At the end of each drone arm a motor has to be held upright, cooled and wired; 1,500 of these holders are made a year. From the rotor's axis, with x outward and z = 0 on the arm's axis, a tube 25 mm in diameter with a 1 mm wall ends at x = −39.5 and has a level 3 mm cross hole at −51.5. The motor stands on top with four M3 screws at 45 degrees on any circle from 19 to 32 mm, needs 12 mm free under its shaft, and sends three 4 mm leads into the tube; a 2 mm cover closes the underside with M2.5 screws at (19, ±19.5) and (−19, ±18.5). The rotor pulls up with 35 N, a landing pushes down as hard, and the mount should add little mass to the arm's end.

Motor face and tube seat must be true to each other, so both are milled from one block of aluminium 6061-T6, using the same datum faces.

The head is a pear-shaped shell 57 mm wide and 16 mm deep, with 2 mm walls and a 2.5 mm face. Four radial slots take any of the screw circles. Three 11 mm holes in the face and eight slots in each side let air through. The leads drop through a 20 × 6.5 mm slot and enter the tube by a throat 20 mm wide.

The tube sits 22.5 mm deep in a 25.05 mm bore. Its end stands 0.5 mm clear of the floor, so a 3 mm pin through the cross hole sets position and tilt, not the saw cut. Two M2.5 screws in a lug underneath close a 0.6 mm slit. A 1.5 mm cross slit frees the jaws from the head, so they can close without bending it.

The model, in build123d:

```python
"""Motor mount."""

import math
from build123d import *

M25, M25_CLEAR = 2.5, 2.9
LEAD_IN = 0.4
SLEEVE_D = 28
SEAT_D = 25.05  # takes a tube sanded to 25 h9
SLIT_W, CROSS_SLIT_W = 0.6, 1.5  # the lug's tips meet once the tube is gripped, so its screws bend neither sleeve nor tube
LUG_W, LUG_REACH, LUG_ROOT, LUG_CORNER = 10, 20, 2.2, 1
LUG_SCREW_R, LUG_SCREW_EDGE, LUG_SCREW_PITCH = 17, 3.25, 6
CROSS_PIN_D = 3
HEAD_R, HEAD_SHIFT, HEAD_H, FLANK_R, HEAD_CHAMFER = 28.5, 3, 16, 40, 0.6
CHEEK_X, CHEEK_W = -47, 29
NECK_END, NECK_FACE, MOUNT_PIN = -62, -37, -51.5
MOUNT_SEAT, HEAD_WALL, HEAD_TOP, BOSS_R, CAVITY_R, THROAT = -39, 2, 2.5, 3.2, 3.2, (20, 10)
CROSS_SLIT_DROP = 8
SHAFT_HOLE_D, AIR_HOLE_D, AIR_HOLE_R = 12, 11, 18.5
MOTOR_CIRCLES, MOTOR_SLOT_W = (19, 32), 3.2  # M3 patterns of motors with stators to 52 mm, on any circle between these
LEAD_SLOT_X, LEAD_SLOT = -32.5, (20, 6.5)
COVER_SCREWS = [(x, side * y) for x, y in ((19, 19.5), (-19, 18.5)) for side in (1, -1)]
COVER_BORE_D, COVER_THREAD_L = 3.2, 7
VENTS, VENT_PITCH, VENT_W, VENT_L, VENT_DROP, VENT_END = 8, 3.7, 2.5, 11, 0.7, 20
MOUNT_SCREWS = [NECK_END + LUG_SCREW_EDGE + i * LUG_SCREW_PITCH for i in range(2)]
VENT_X = [(i - (VENTS - 1) / 2) * VENT_PITCH for i in range(VENTS)]
BASE, HANGING = (Align.CENTER, Align.CENTER, Align.MIN), (Align.CENTER, Align.CENTER, Align.MAX)


def across_x(x):
    """A plane square to x, with y to the right and z up."""
    return Plane.YZ.offset(x)


def across_y(y):
    """A plane square to y, with x to the right and z up; it faces -y."""
    return Plane.XZ.offset(-y)


def clamp_section(toward, reach=LUG_REACH, root=LUG_ROOT, sleeve=SLEEVE_D):
    """The sleeve with its clamp lug, which points along the angle toward."""
    with BuildSketch() as section:
        with Locations(Rot(0, 0, toward)):
            Circle(sleeve / 2)
            Rectangle(reach, LUG_W, align=(Align.MIN, Align.CENTER))
        fillet(section.vertices().sort_by_distance((0, 0, 0))[-2:], LUG_CORNER)
        fillet(section.vertices().sort_by_distance((0, 0, 0))[:2], root)
    return section.sketch


def clamp_holes(places, reach=LUG_W / 2, tapped=M25, clear=M25_CLEAR):
    """Holes along y for clamp screws at (x, z): clear on the +y side of the slit, tapped on the other."""
    with BuildPart() as holes:
        for diameter, amount in ((clear, -reach), (tapped, reach)):
            with BuildSketch(across_y(0)):
                with Locations(*places):
                    Circle(diameter / 2)
            extrude(amount=amount)
    return holes.part


def tube_seat(plane, depth):
    """The bore for a 25 mm tube with its lead-in, sunk behind the plane."""
    with BuildPart() as seat:
        with Locations(plane):
            Cylinder(SEAT_D / 2, depth, align=HANGING)
            Cone(SEAT_D / 2, SEAT_D / 2 + LEAD_IN, LEAD_IN, align=HANGING)
    return seat.part


def head_outline():
    """The pear shape of the mount: a round nose, then two tangent arcs a side down to the cheeks."""
    turn = 2 * math.atan((HEAD_R - CHEEK_W / 2) / (HEAD_SHIFT - CHEEK_X))
    waist = (HEAD_SHIFT - FLANK_R * math.sin(turn), HEAD_R - FLANK_R * (1 - math.cos(turn)))
    with BuildSketch() as outline:
        with BuildLine():
            ThreePointArc((HEAD_SHIFT, -HEAD_R), (HEAD_SHIFT + HEAD_R, 0), (HEAD_SHIFT, HEAD_R))
            for s in (1, -1):
                flank = TangentArc((HEAD_SHIFT, s * HEAD_R), (waist[0], s * waist[1]), tangent=(-1, 0))
                TangentArc(flank @ 1, (CHEEK_X, s * CHEEK_W / 2), tangent=flank % 1)
            Line((CHEEK_X, CHEEK_W / 2), (CHEEK_X, -CHEEK_W / 2))
        make_face()
    return outline.sketch


def cavity_outline():
    with BuildSketch() as cavity:
        add(head_outline())
        offset(amount=-HEAD_WALL)
        with Locations(*COVER_SCREWS):
            Circle(BOSS_R, mode=Mode.SUBTRACT)
        split(bisect_by=across_x(NECK_FACE))
        offset(amount=-CAVITY_R)
        offset(amount=CAVITY_R)
    return cavity.sketch


def motor_face_openings():
    inner, outer = (d / 2 for d in MOTOR_CIRCLES)
    with BuildSketch() as openings:
        Circle(SHAFT_HOLE_D / 2)
        with PolarLocations(AIR_HOLE_R, 3, start_angle=-90, angular_range=270):
            Circle(AIR_HOLE_D / 2)
        with PolarLocations((inner + outer) / 2, 4, start_angle=45):
            SlotCenterToCenter(outer - inner, MOTOR_SLOT_W)
        with Locations((LEAD_SLOT_X, 0)):
            SlotOverall(*LEAD_SLOT, rotation=90)
    return openings.sketch


top, cross_slit, neck = HEAD_H / 2, CHEEK_X - CROSS_SLIT_W, SLEEVE_D / 2
with BuildPart() as mount:
    extrude(head_outline(), amount=top, both=True)
    chamfer(mount.edges().group_by(Axis.Z)[-1].filter_by(GeomType.CIRCLE), HEAD_CHAMFER)
    with BuildSketch():
        Polygon((cross_slit, 0), (NECK_FACE, 0), (NECK_FACE, neck - HEAD_CHAMFER), (NECK_FACE - HEAD_CHAMFER, neck), (cross_slit, neck), align=None)
    revolve(axis=Axis.X)
    with BuildSketch(across_x(NECK_END)):
        add(clamp_section(-90))
    extrude(amount=cross_slit - NECK_END)
    with BuildSketch(Plane.XY.offset(-top)):
        add(cavity_outline())
    extrude(amount=HEAD_H - HEAD_TOP, mode=Mode.SUBTRACT)
    extrude(motor_face_openings(), amount=top, dir=(0, 0, 1), mode=Mode.SUBTRACT)
    for side in (1, -1):
        with BuildSketch(across_y(side * VENT_END)):
            with Locations(*[(x, -VENT_DROP) for x in VENT_X]):
                SlotOverall(VENT_L, VENT_W, rotation=90)
        extrude(amount=-side * HEAD_R, mode=Mode.SUBTRACT)
    for diameter, z in ((M25, -top), (COVER_BORE_D, COVER_THREAD_L - top)):
        with Locations(*[(x, y, z) for x, y in COVER_SCREWS]):
            Cylinder(diameter / 2, HEAD_H, align=BASE, mode=Mode.SUBTRACT)
    add(tube_seat(across_x(NECK_END).reverse(), MOUNT_SEAT - NECK_END), mode=Mode.SUBTRACT)
    with BuildSketch(across_x(MOUNT_SEAT)):  # the leads pass from the cavity into the tube here
        SlotOverall(*THROAT)
    extrude(amount=NECK_FACE - MOUNT_SEAT, mode=Mode.SUBTRACT)
    with Locations((CHEEK_X, 0, -CROSS_SLIT_DROP)):  # two slits free the clamp's jaws
        Box(CROSS_SLIT_W, CHEEK_W, LUG_REACH, align=(Align.MAX, Align.CENTER, Align.MAX), mode=Mode.SUBTRACT)
        Box(CHEEK_X - NECK_END, SLIT_W, LUG_REACH, align=(Align.MAX, Align.CENTER, Align.MAX), mode=Mode.SUBTRACT)
    add(clamp_holes([(x, -LUG_SCREW_R) for x in MOUNT_SCREWS]), mode=Mode.SUBTRACT)
    with Locations((MOUNT_PIN, 0, 0)):
        Cylinder(CROSS_PIN_D / 2, 2 * SLEEVE_D, rotation=(90, 0, 0), mode=Mode.SUBTRACT)

result = mount.part
```
